The canopy of a folding quadcopter closes the body and steadies the tops of four arm pivots. Positions are x across, y rearward from the centre, z above ground.
- Lower shell: seam at z 14.4. Hollow posts at (±47.3, ±55.1), 6.2 mm across at their top, z 25.9, with 4.15 mm sockets down to z 21.5. Further bosses at (±35, ±42.5), z 21.5, and (±24, −10), z 28. All take 1.7 mm screws from below.
- Arms, 10 mm wide, top at z 24.8, swing up to 123° from 28° off the cross axis toward the middle.
- A knock puts 0.56 N·m on a pivot.
- Nose: grille to x ±22, z 25.6; lamp seats to x ±30.6, rising 36° from z 23.6 at y −62.5.
- Tail: battery tunnel 35.6 mm wide, top z 19.7.
- Power button: 10.8 mm disc at y 15.5 with a 6 mm wide neck back to y 24.5, top z 37.3; its leaf is cemented at (±3, 33), z 35.2.
- 60,000 a year.
- An outer skin under 1.2 mm does not fill.

Ten screws come from below, so the top stays clean and every boss hangs from the roof. At each pivot a collar with a 1.1 mm wall surrounds the post's top, with 0.35 mm of play on the diameter, and a 3.8 mm boss inside it enters the socket. Screwed together, they let this shell share the knock's moment.

It is moulded in ABS with a 1.2 mm skin, the thinnest that fills. The inner face is the outer one set lower, and a slope needs a deeper drop to keep that thickness. The bevel over the nose is 45° steep and tilted a further 11°: the 1.7 mm that suits 45° would leave 1.7 × cos 56° = 0.95 mm there, so the drop is 2.15 mm. Near the edge of the roof's sides a drop of 1.4 mm would leave about 1.1 mm, as would 1.2 mm where the roof climbs behind that bevel, back to y −44; the drops are 1.6 and 1.3 mm. The arm windows, nose and tail openings all start at the rim, and their edges lean 3° to 5°, so the core forms them and no slide is needed.

The rear windows weaken the corner where shoulder meets flank, so a 3.6 mm pillar and a knee stiffen it. A rib runs over each window's inner corner.

The button's opening leaves 0.5 mm around the disc, and two 2 mm pegs carry its leaf. The deck's seam line is a groove 0.55 mm deep with a bead behind it, which keeps the skin's thickness there.

The model, in build123d:

```python
"""Upper shell."""

from functools import cache
from math import atan2, cos, radians, sin, tan
from build123d import *

ROTOR_X = 80
ROTOR_Y = 72.5
ARM_ANGLE = 28
ARM_LENGTH = 37
PIVOT_X = ROTOR_X - ARM_LENGTH * cos(radians(ARM_ANGLE))
PIVOT_Y = ROTOR_Y - ARM_LENGTH * sin(radians(ARM_ANGLE))
CORNERS = {"front right": (1, -1), "rear left": (-1, 1), "front left": (-1, -1), "rear right": (1, 1)}
PLATE = 1.1
SKIN = 1.2
DRAFT = 1.0
PLAY = 0.15
PEG_D = 2.0
SHUT = 3
COVE = 0.6
PILOT = 1.35
BOSS_D = 4.0
SEAM, EAVES, RIDGE = 14.4, 30, 38
NOSE_Y, SEAT_BACK, TAIL_Y = -65, -57.6, 63
HULL = [(17, NOSE_Y, 8), (30.6, SEAT_BACK, 2), (31.8, -34, 30), (32.8, -3, 6), (28.8, 5, 2), (31.3, 24, 20), (29, 48, 20), (26.5, TAIL_Y, 5)]
HULL_TOP = [(16, -63, 8), (27.5, -55, 2), (28, -33, 30), (26, -6, 6), (25, 3, 2), (23.5, 22, 20), (22.3, 46, 20), (19.5, 62, 5)]
CROWN_X = (0, 17.5, 25.5, 34)
CROWN = [(-67, 27.2, 27.1, 26.8, 25.6), (-57, 30.9, 30.6, 29.9, 27.4), (-44, 34.0, 33.4, 32.0, 27.6), (-27, 36.3, 35.7, 33.6, 27.6),
         (-4, 37.2, 36.6, 34.4, 27.6), (20, 37.2, 36.7, 34.9, 29.0), (44, 36.3, 35.9, 34.5, 29.5), (66, 35.0, 34.7, 33.5, 29.5)]  # y, and the heights at CROWN_X
BROW_Z, BROW_RISE, BROW_SLOPE = 26.4, 11, 45  # the bevel over the grille and the lamp seats
DECK = [(18.2, -27.6, 4), (24.8, -6, 3), (24.4, 20, 30), (22.2, 45, 4), (13.6, 59.4, 3)]
GROOVE_W, GROOVE_DEPTH = 0.7, 0.55
BUTTON_Y, BUTTON_TOP, BUTTON_D, BUTTON_GAP, BUTTON_NECK, BUTTON_ROOT = 15.5, 37.3, 10.8, 0.5, 6, 9
LEAF_TOP = 35.2
BUTTON_PEGS = [(-3, 33), (3, 33)]
PILLAR, PILLAR_D, KNEE = (28.6, 35.8), 3.6, 9  # a pillar and a knee stiffen the corner where a rear shoulder meets the flank
SHELL_SCREWS, SHELL_BOSS_Z = [(-24, -10), (24, -10)], 28
SHOULDER = [(-27, -11.2, 2), (1.4, -8.1, 5), (6.8, -3.6, 5)]
SHOULDER_TOP, SHOULDER_RISE = 27.6, 3
PAD, PAD_HEIGHT = [(-24, -6.2, 2), (2.8, -2.9, 2.8)], 0.9
WINDOW_ANGLE, WINDOW_SPARE, WINDOW_CHAMFER = 112, 5.2, 1.3
LINTEL = [(-19, 7.4, 0), (-5, 6, 0), (-5, 8.2, 0), (-19, 9.6, 0)]  # a rib over the inner corner of the arm's window
POST_D = 6.4
POST_SEAT = 21.5
SHELL_PLAY = 0.35
STAY_AT = (-12.3, 12.6)
FLOOR = SEAM - 1.4  # the underside of the lower shell's floor; the openings are cut from here up
BAY_Z, BAY_FRONT, BAY_W, BAY_H, BAY_DRAFT = 11.6, -16, 31.2, 11.9, 0.6
SEAT_FRONT, SEAT_X, SEAT_TOP, SEAT_SLOPE = -62.5, 22, 23.6, 36
GRILLE_TOP = 25.6
BEAM_W = 10
BEAM_BOTTOM = 16
BEAM_TOP = 24.8


def lean(height, draft=DRAFT):
    return abs(height) * tan(radians(draft))


def about_y(half):
    """A whole outline from its right half."""
    return [*half, *((-x, y, r) for x, y, r in reversed(half))]


def about_x(half):
    """A whole outline from its -y half."""
    return [*half, *((x, -y, r) for x, y, r in reversed(half))]


def oblong(x0, x1, y0, y1, r=0):
    return [(x0, y0, r), (x1, y0, r), (x1, y1, r), (x0, y1, r)]


def outline(corners, z, inset=0, tilt=(0, 0)):
    """The wire through counter-clockwise corners (x, y, radius), set in by inset, at height z, tilted about x and y."""
    ends, edges = [], []
    for k, (x, y, r) in enumerate(corners):
        here = Vector(x, y)
        a, b = (here - Vector(*corners[k - 1][:2])).normalized(), (Vector(*corners[(k + 1) % len(corners)][:2]) - here).normalized()
        turn, inward = atan2(a.cross(b).Z, a.dot(b)), Vector(-a.Y - b.Y, a.X + b.X).normalized()
        here, side = here + inward * (inset / cos(turn / 2)), 1 if turn > 0 else -1
        r = max(r - side * inset, 0.2) if r else 0
        run = r * tan(abs(turn) / 2)
        ends.append((here - a * run, here + inward * (side * r * (1 / cos(turn / 2) - 1)), here + b * run, r))
    for k, (start, middle, end, r) in enumerate(ends):
        edges.append(Edge.make_line(ends[k - 1][2], start))
        if r:
            edges.append(Edge.make_three_point_arc(start, middle, end))
    return Wire(edges).moved(Location((0, 0, z), (*tilt, 0)))


def stack(corners, *levels):
    """A solid through one outline at several levels (z, inset[, tilt]): drafted walls and their chamfers."""
    return Solid.make_loft([outline(corners, *level) for level in levels], ruled=True)


def drafted(corners, z0, z1, inset=0, draft=DRAFT):
    """A prism that narrows from z0 toward z1."""
    return stack(corners, (z0, inset), (z1, inset + lean(z1 - z0, draft)))


def turned(profile, at=(0, 0)):
    """A solid of revolution about z from (radius, z) points."""
    face = Face(Wire.make_polygon([(r, 0, z) for r, z in profile]))
    return Solid.revolve(face, 360, Axis.Z).moved(Location((*at, 0)))


def peg(d, z0, z1, at=(0, 0), draft=DRAFT):
    """A boss or a core pin, d across at z0, that narrows toward z1."""
    return turned([(0, z0), (d / 2, z0), (d / 2 - lean(z1 - z0, draft), z1), (0, z1)], at)


def pilot(z0, z1, at=(0, 0), d=PILOT, draft=0.6):
    """The hole for a thread-forming screw, with its lead-in at z0."""
    way, taper = 1 if z1 > z0 else -1, lean(z1 - z0, draft) / 2
    return turned([(0, z0), (d / 2 + 0.25, z0), (d / 2 + taper, z0 + way * 0.25), (d / 2 - taper, z1), (0, z1)], at)


def both_sides(shape):
    return [shape, shape.mirror(Plane.YZ)]


def four_corners(shape):
    """Copies at all four pivots of a shape that is drawn for the front right one."""
    return [*both_sides(shape), *both_sides(shape.mirror(Plane.XZ))]


PIVOT_PLACE = Location((PIVOT_X, -PIVOT_Y, 0))
SHOULDER_PLACE = PIVOT_PLACE * Rot(Z=-ARM_ANGLE)
STAYS = [(sx * (PIVOT_X + STAY_AT[0]), sy * (PIVOT_Y - STAY_AT[1])) for sx, sy in CORNERS.values()]


@cache
def crown(depth=0):
    """All that lies deeper than depth under the curved top."""
    sections = []
    for y, *heights in CROWN:
        climb = 1 + max(-y, 0) / 700  # the drop grows with the slope, toward the nose and toward the sides, so that the skin keeps its thickness
        half = [(x, y, z - depth * k * climb) for x, z, k in zip(CROWN_X, heights, (1, 1.03, 1.15, 1.6))]
        top = [*((-x, y, z) for x, y, z in half[:0:-1]), *half]
        sections.append(Wire([Edge.make_spline(top, parameters=[p[0] for p in top]), *Wire.make_polygon([top[-1], (top[-1][0], y, 0), (top[0][0], y, 0), top[0]], close=False).edges()]))
    return Solid.make_loft(sections)


def brow(wall=0):
    """All that lies deeper than wall under the bevel of the nose."""
    (x0, y0, r), (x1, y1, _) = HULL[:2]
    plan, run = about_y([(x0, y0 - NOSE_Y, r), (3 * x1 - 2 * x0, 3 * (y1 - y0), 0), (3 * x1 - 2 * x0, 160, 0)]), tan(radians(BROW_SLOPE))
    tilted = Location((0, NOSE_Y, BROW_Z - wall / cos(radians(BROW_SLOPE + BROW_RISE))), (BROW_RISE, 0, 0))  # at the front, slope and tilt add up
    levels = [outline(plan, 0, -3).moved(Location((0, NOSE_Y, 0))), *(outline(plan, inset * run, inset).moved(tilted) for inset in (-1, 7))]
    return Solid.make_loft(levels, ruled=True)


def flanks(wall=0):
    plan, slant = about_y(HULL), wall * 1.2
    levels = [outline(plan, SEAM - wall, wall - lean(wall)), outline(plan, EAVES - wall / 2, wall + lean(EAVES - SEAM)), outline(about_y(HULL_TOP), RIDGE - wall / 2, slant)]
    return Solid.make_loft(levels, ruled=True)


@cache
def hull(wall=0):
    """The body's skin, or all that lies deeper than wall under it."""
    return (flanks(wall) & crown(wall) & brow(wall)).solid()


def canopy_room(wall, roof):
    """The room under the canopy, rounded where its roof meets its flanks."""
    room = (flanks(wall) & crown(roof)).solid()
    ceiling = room.faces().filter_by_position(Axis.Z, EAVES, RIDGE).sort_by(SortBy.AREA)[-1]
    return room.fillet(COVE, ceiling.edges())


@cache
def shoulder(wall=0):
    slope, side = (0, SHOULDER_RISE), wall + lean(BEAM_TOP - SEAM)
    levels = [(SEAM - wall, wall - lean(wall)), (SHOULDER_TOP - 1.9 - wall / 4, side + 0.05, slope), (SHOULDER_TOP - 0.6 - wall * 0.7, side + 0.6, slope), (SHOULDER_TOP - wall, side + 1.7 - wall * 0.3, slope)]
    return stack(about_x(SHOULDER), *levels).moved(SHOULDER_PLACE)


def arm_window():
    """The opening that an arm sweeps."""
    half, reach = BEAM_W / 2 + PLAY, 13
    along, top, levels = Vector(1, 0).rotate(Axis.Z, WINDOW_ANGLE), BEAM_TOP + 0.25, []
    for z, spare in ((FLOOR, WINDOW_SPARE), (top - WINDOW_CHAMFER, WINDOW_SPARE), (top, WINDOW_SPARE - WINDOW_CHAMFER)):
        across = along.rotate(Axis.Z, 90) * (half + spare)
        near, far = across + along * 2, across + along * (reach - 3)
        levels.append(outline([(0, -half, 0), (reach, -half, 0), (reach, reach + 1, 0), (-reach, reach + 1, 0), (far.X, far.Y, 0), (near.X, near.Y, 0)], z, -lean(top - z, SHUT)))
    return Solid.make_loft(levels, ruled=True).moved(SHOULDER_PLACE)


def nose_opening():
    """The room of the grille, and of the two lamp seats with their sloping tops. It runs right through the wall, whose square ends stand behind the seats."""
    grille = drafted(oblong(-SEAT_X - 0.1, SEAT_X + 0.1, NOSE_Y - 30, SEAT_BACK + 0.6), GRILLE_TOP + 0.1, FLOOR, draft=-SHUT)
    back, front = SEAT_BACK + 0.1, SEAT_FRONT - 2
    top, half = seat_height(back) + 0.1, HULL[1][0] - 0.6
    side = [(front - 1, FLOOR), (back + 4, FLOOR), (back + 3, top), (back, top), (front, seat_height(front) + 0.1)]
    seats = Solid.extrude(Face(Wire.make_polygon([(-2 * half, y, z) for y, z in side])), (4 * half, 0, 0))
    return [grille, (seats & drafted(oblong(-half, half, NOSE_Y - 5, back + 5), top + 1, FLOOR - 1, draft=-SHUT)).solid()]


def seat_height(y):
    return SEAT_TOP + (y - SEAT_FRONT) * tan(radians(SEAT_SLOPE))


def bay_half(y):
    """Half the width and half the height of the battery tunnel at y."""
    return BAY_W / 2 + lean(y - BAY_FRONT, BAY_DRAFT), BAY_H / 2 + lean(y - BAY_FRONT, BAY_DRAFT)


BAY_ROOF, BAY_KEEL = (BAY_Z + way * (bay_half(TAIL_Y)[1] + SKIN + 0.1) for way in (1, -1))


def bay_opening():
    half = bay_half(TAIL_Y)[0] + SKIN + 0.25
    return drafted(oblong(-half, half, TAIL_Y - 4, TAIL_Y + 4), BAY_ROOF + PLAY, FLOOR, draft=-5)


def deck_band(inside, outside):
    return stack(about_y(DECK), (EAVES - 1, -outside), (RIDGE, -outside)) - stack(about_y(DECK), (EAVES - 2, inside), (RIDGE + 1, inside))


def keyhole(gap, z):
    """The outline of the power button, gap wider all round but at the end of its neck."""
    with BuildSketch(Location((0, BUTTON_Y, z))) as key:
        Circle(BUTTON_D / 2 + gap)
        Rectangle(BUTTON_NECK + 2 * gap, BUTTON_ROOT + gap / 10, align=(Align.CENTER, Align.MIN))
    return key.sketch.face()


def knee():
    (x, y), top = PILLAR, SHOULDER_TOP + 1
    side = Face(Wire.make_polygon([(0, y, top - KNEE), (0, y + KNEE, top), (0, y + KNEE, RIDGE), (0, y, RIDGE)]))
    return drafted(oblong(x - SKIN, x + PILLAR_D, y, y + KNEE - 0.5), RIDGE, SEAM, draft=0.6) & Solid.extrude(side, (2 * x, 0, 0))


slope, ceiling = (0, SHOULDER_RISE), SHOULDER_TOP - SKIN / 2
pad = stack(about_x(PAD), (SHOULDER_TOP - 0.3, 0, slope), (SHOULDER_TOP + PAD_HEIGHT - 0.3, 0.1, slope), (SHOULDER_TOP + PAD_HEIGHT, 0.5, slope))
mouth, bore = BEAM_TOP + 0.1, (POST_D + SHELL_PLAY) / 2 - lean(BEAM_TOP - BEAM_BOTTOM, 0.6)
collar = turned([(bore + PLATE + 0.05, ceiling - 0.1), (bore + PLATE, mouth), (bore + 0.3, mouth), (bore, mouth + 0.3), (bore - 0.02, ceiling - 0.1)])
with BuildPart() as shell:
    add([hull(), *four_corners(shoulder())])
    add(four_corners(pad.moved(SHOULDER_PLACE)))
    add([canopy_room(SKIN, SKIN) & brow(SKIN), *four_corners(shoulder(SKIN))], mode=Mode.SUBTRACT)
    add(four_corners(drafted(LINTEL, SHOULDER_TOP + 1, BEAM_TOP - 0.5).moved(SHOULDER_PLACE) & shoulder(SKIN / 3)))
    add([*four_corners(arm_window()), *nose_opening(), bay_opening()], mode=Mode.SUBTRACT)
    add(both_sides((peg(PILLAR_D, RIDGE, SEAM + 1, PILLAR, 0.6) + knee()) & hull(SKIN / 3)))
    # the deck's seam line, with a bead behind it
    add((deck_band(1.4, 3.4) & hull(SKIN * 0.7)) - canopy_room(SKIN - 0.05, SKIN + GROOVE_DEPTH))
    add(deck_band(GROOVE_W / 2, GROOVE_W / 2) - crown(GROOVE_DEPTH), mode=Mode.SUBTRACT)
    # the power button's opening, and the two pegs that its leaf is cemented on
    extrude(keyhole(BUTTON_GAP, EAVES), amount=RIDGE - EAVES, mode=Mode.SUBTRACT)
    for at in BUTTON_PEGS:
        add([peg(PEG_D + 1.2, BUTTON_TOP - SKIN + 0.2, LEAF_TOP, at), peg(PEG_D, LEAF_TOP + 0.1, LEAF_TOP - 2, at, 0)])
    # pivot caps and screw bosses
    add(four_corners(collar.moved(SHOULDER_PLACE)) + four_corners(peg(BOSS_D - 0.2, ceiling, POST_SEAT).moved(SHOULDER_PLACE)))
    add([peg(BOSS_D, SHOULDER_TOP + 0.2, POST_SEAT, at) for at in STAYS])
    add([*four_corners(pilot(POST_SEAT, ceiling - 0.2).moved(SHOULDER_PLACE)), *(pilot(POST_SEAT, ceiling + 0.3, at) for at in STAYS)], mode=Mode.SUBTRACT)
    for at in SHELL_SCREWS:
        add(peg(BOSS_D + 0.3, RIDGE, SHELL_BOSS_Z, at) & crown(SKIN / 4))
        add(pilot(SHELL_BOSS_Z, SHELL_BOSS_Z + 5.3, at), mode=Mode.SUBTRACT)

result = shell.part
```
